- Roofs the front bay of a sealed robot hull. The removable upper body stands on it.
- Datum: rear outer edge of the bay, on the centre line; x forward.
- Bay: 424 x 332 mm outside, all four walls 8 mm thick. M3 threads at x = 24, 124, 237, 324, 404 with y = ±163, and at x = 3, 421 with y = ±50.
- The body's foot lies 8 mm above the wall tops and slides forward over them; nothing may stand higher.
- Six tongues on the body, 18 mm long, come down past the side edges at x = 62, 187 and 287, reaching 2.4 mm inward.
- Seal: foam strip, 3 x 2 mm, to be squeezed by about a quarter.
- Load: up to 300 N on the long edges.
- Mud, water.
- 10 a year.

The lid fills the 8 mm between wall tops and body foot, so it is milled from 6061 plate and hollowed from below. Nine pockets leave a 1.5 mm skin and 4 mm ribs; the full thickness stays over the walls, where the body stands.

Walls 8 mm wide have to take both seal and screws. The strip lies near the opening in a groove 1.45 mm deep, which squeezes it by 28 % once the lid is down on metal. The screws stand outside it, so their holes cannot leak into the bay. Their heads are sunk 3.3 mm; only 3 mm from the edge, the sinks run out through it.

Three notches a side, 3 mm deep and 22 mm long at the bottom, pass the tongues. A 2 mm chamfer along both upper side edges leads the body on.

The model, in CadQuery:

```python
"""Bay lid. Its chamfered edges lead the body's rails over the hull, and the tongues pass its notches.
The brief's datum, the bay's rear outer edge, lies at x = 46 here; z = 0 is the lid's underside, on the wall tops"""

import cadquery as cq

HALF = 166
WALL = 8
INNER = HALF - WALL
STEP_X = 46
BAY_X = 470
BAY_OPENING = (STEP_X + WALL, BAY_X - WALL, -INNER, INNER)
LID_GROOVE = (3.4, 1.45)
LID_STRIP_OUT = 1.1
LID_STRIP_R = 1.4
LID_SCREW_OUT, LID_SINK, LID_END_Y, LID_RIM, LID_LEAD_IN = 5, 3.3, (-50, 50), 3, 2  # its screws stand outside the strip, sunk under the body
BAY_LID_X = (70, 170, 283, 370, 450)
GROOVE_DEEP = 3
TONGUE_X, TONGUE_L, BODY_SLIDE = (130, 255, 355), 18, 22  # the body slides so far back, and its tongues lift out through notches
CLEAR = {3: 3.4, 4: 4.5, 5: 5.5, 6: 6.6, 8: 9}


def grown(opening, out, r, depth):
    """An opening with corners of radius r, grown by out, as a block that stands on z = 0."""
    x0, x1, y0, y1 = opening
    return (
        cq.Workplane("XY", origin=((x0 + x1) / 2, (y0 + y1) / 2, 0))
        .rect(x1 - x0 + 2 * out, y1 - y0 + 2 * out)
        .extrude(depth)
        .edges("|Z")
        .fillet(r + out)
    )


x0, x1, _, half = BAY_OPENING
mid = (x0 + x1) / 2

lid = (
    cq.Workplane("XY", origin=((STEP_X + BAY_X) / 2, 0, 0))
    .box(BAY_X - STEP_X, 2 * HALF, WALL, centered=(True, True, False))
    .faces(">Z")
    .edges("|X")
    .chamfer(LID_LEAD_IN)
)

notches = (
    cq.Workplane("XY")
    .pushPoints([(x - BODY_SLIDE, side * (HALF - GROOVE_DEEP + 6.5)) for x in TONGUE_X for side in (-1, 1)])
    .slot2D(TONGUE_L + 17, 13)
    .extrude(WALL)
)
lid = lid.cut(notches)

# The pockets, with round corners, that the ribs leave
depth = WALL - 1.5
ribs = (
    cq.Workplane("XY")
    .pushPoints([(x0 + k * (x1 - x0) / 3, 0) for k in (1, 2)])
    .rect(4, 2 * half)
    .extrude(depth)
    .union(cq.Workplane("XY").pushPoints([(mid, y) for y in LID_END_Y]).rect(x1 - x0, 4).extrude(depth))
)
pockets = (
    cq.Workplane("XY", origin=(mid, 0, 0))
    .rect(x1 - x0 - 2 * LID_RIM, 2 * (half - LID_RIM))
    .extrude(depth)
    .cut(ribs)
    .edges("|Z")
    .fillet(6)
)
lid = lid.cut(pockets)

# The groove for the lid's strip
wide, deep = LID_GROOVE
groove = grown(BAY_OPENING, LID_STRIP_OUT + wide / 2, LID_STRIP_R, deep).cut(
    grown(BAY_OPENING, LID_STRIP_OUT - wide / 2, LID_STRIP_R, deep)
)
lid = lid.cut(groove)

# The holes outside it, whose sinks run out to the edge: down both sides of the opening, and across its ends
side_screws = [(x, side * (half + LID_SCREW_OUT)) for x in BAY_LID_X for side in (-1, 1)]
end_screws = [(x, y) for x in (x0 - LID_SCREW_OUT, x1 + LID_SCREW_OUT) for y in LID_END_Y]
holes = cq.Workplane("XY").pushPoints(side_screws + end_screws).circle(CLEAR[3] / 2).extrude(WALL)
side_sinks = (
    cq.Workplane("XY", origin=(0, 0, WALL))
    .pushPoints([(x, y + (5 if y > 0 else -5)) for x, y in side_screws])
    .slot2D(10 + 6.6, 6.6, 90)
    .extrude(-LID_SINK)
)
end_sinks = (
    cq.Workplane("XY", origin=(0, 0, WALL))
    .pushPoints([(x + (5 if x > mid else -5), y) for x, y in end_screws])
    .slot2D(10 + 6.6, 6.6)
    .extrude(-LID_SINK)
)
lid = lid.cut(holes).cut(side_sinks).cut(end_sinks)

result = lid
```
